Four small valves send either pressure or vacuum to the dispenser's four control hoses. This part joins them to their supplies. Datum: a point on the base; x right, y rearward, z up.

- Valves: 30 x 10 mm, flat gasket face. Outlet in the middle, supplies at ±5.5, M1.6 screws at ±12 along the 30.
- Two pressure sensors, M10 x 1, thread 7 long.
- Two 50 ml reservoirs, 32 across, 72 high, M5 studs 5 long, standing upright.
- Pumps: hose fittings M5, thread 4 long. The vacuum pump's nozzle points at the right side at y -66, z 15.5; the pressure hose comes from the front.
- Control hoses: fittings M3, thread 3 long, leaving to the right.
- Base: M4 screws from below at (0,-58) and (0,25).
- Free space: 26 to the left, 106 high.

It must hold 1 bar. Indoors, dry; 300 a year.

Separate valves would need eight supply hoses, with sixteen joints to leak. One aluminium block with two long galleries needs only the valves' gaskets there.

The block is 34 x 117 x 26 mm. The galleries are 9 mm holes, 108 deep, drilled from the rear at x ±8.5. The sensors screw into their open ends and shut them, so no plugs are needed. At this spacing the valves' side ports drop straight into the galleries through 1.5 mm holes, and each outlet passes between them with 2.75 mm of wall. It then turns right at z 4.5, below the galleries, to an M3 thread.

The valves stand at 11 mm pitch, 1 mm apart. The reservoirs stand in front of them, one over each gallery; staggered by 30 mm, they clear each other and stay 24.5 mm to the left. The vacuum fitting sits opposite its pump, for a short hose.

The valve face is milled flat for the gaskets, and the galleries and outlets are drilled in a jig. Indoors and dry, it stays bare.

The model, in build123d:

```python
"""Manifold."""

from build123d import *

UP = (0, 0, 1)
DOWN = (0, 0, -1)
RIGHT = (1, 0, 0)
FRONT = (0, -1, 0)
REAR = (0, 1, 0)
STANDING, HANGING = (Align.CENTER, Align.CENTER, Align.MIN), (Align.CENTER, Align.CENTER, Align.MAX)
SIDES = (-1, 1)
PITCH = {1.6: 0.35, 2: 0.4, 2.5: 0.45, 3: 0.5, 4: 0.7, 5: 0.8, 10: 1}
CORE = {1.6: 1.25, 2: 1.6, 2.5: 2.05, 3: 2.5, 4: 3.3, 5: 4.2, 10: 9}
MANIFOLD_AT, MANIFOLD_W, MANIFOLD_H, MANIFOLD_FRONT, MANIFOLD_REAR = (-56, 28), 34, 26, -85, 32
GALLERY_X, GALLERY_Z, GALLERY_L, OUTLET_Z = 8.5, 15, 108, 4.5
GALLERIES = [(side * GALLERY_X, GALLERY_Z) for side in SIDES]
TANKS = [(-GALLERY_X, -42), (GALLERY_X, -72)]
VALVES = [(k - 1.5) * 11 for k in range(4)]
VALVE_PORT = 5.5
VALVE_SCREW = 12
MANIFOLD_SCREWS = (-58, 25)
PUMP_YS = (-82, -38)
VACUUM_PORT = PUMP_YS[1] - MANIFOLD_AT[1]


def facing(way, points, level=None):
    """Places on a face that looks that way; the level completes points that are given in the face."""
    axis = [abs(part) for part in way].index(1)
    spots = [point if level is None else (*point[:axis], level, *point[axis:]) for point in points]
    return [Plane(spot, x_dir=REAR if axis == 0 else RIGHT, z_dir=way).location for spot in spots]


def bore(d, depth):
    Cylinder(d / 2, depth, align=HANGING, mode=Mode.SUBTRACT)


def tapped(d, depth):
    bore(d, depth)
    bore(CORE[d], depth + 3 * PITCH[d])


width, height = MANIFOLD_W, MANIFOLD_H
with BuildPart() as manifold:
    with Locations((0, (MANIFOLD_FRONT + MANIFOLD_REAR) / 2)):
        Box(width, MANIFOLD_REAR - MANIFOLD_FRONT, height, align=STANDING)
    with Locations(facing(REAR, GALLERIES, MANIFOLD_REAR)):  # pressure and vacuum; the sensors shut them
        bore(10, 10)
        bore(CORE[10], GALLERY_L)
    with Locations(facing(FRONT, GALLERIES[:1], MANIFOLD_FRONT)):
        tapped(5, 7)
    with Locations(facing(RIGHT, [(VACUUM_PORT, GALLERY_Z)], width / 2)):
        bore(5, width / 2 - GALLERY_X)
    with Locations(facing(UP, TANKS, height)):
        bore(5, height - GALLERY_Z)
    with Locations(facing(UP, [(0, y) for y in VALVES], height)):
        bore(2.5, height - OUTLET_Z + 1)
        with GridLocations(2 * VALVE_PORT, 1, 2, 1):
            bore(1.5, height - GALLERY_Z)
        with GridLocations(2 * VALVE_SCREW, 1, 2, 1):
            tapped(1.6, 4.6)
    with Locations(facing(RIGHT, [(y, OUTLET_Z) for y in VALVES], width / 2)):
        bore(3, 5)
        bore(CORE[3], width / 2 + 1)
    with Locations(facing(DOWN, [(0, y) for y in MANIFOLD_SCREWS], 0)):
        tapped(4, 9.5)

result = manifold.part
```
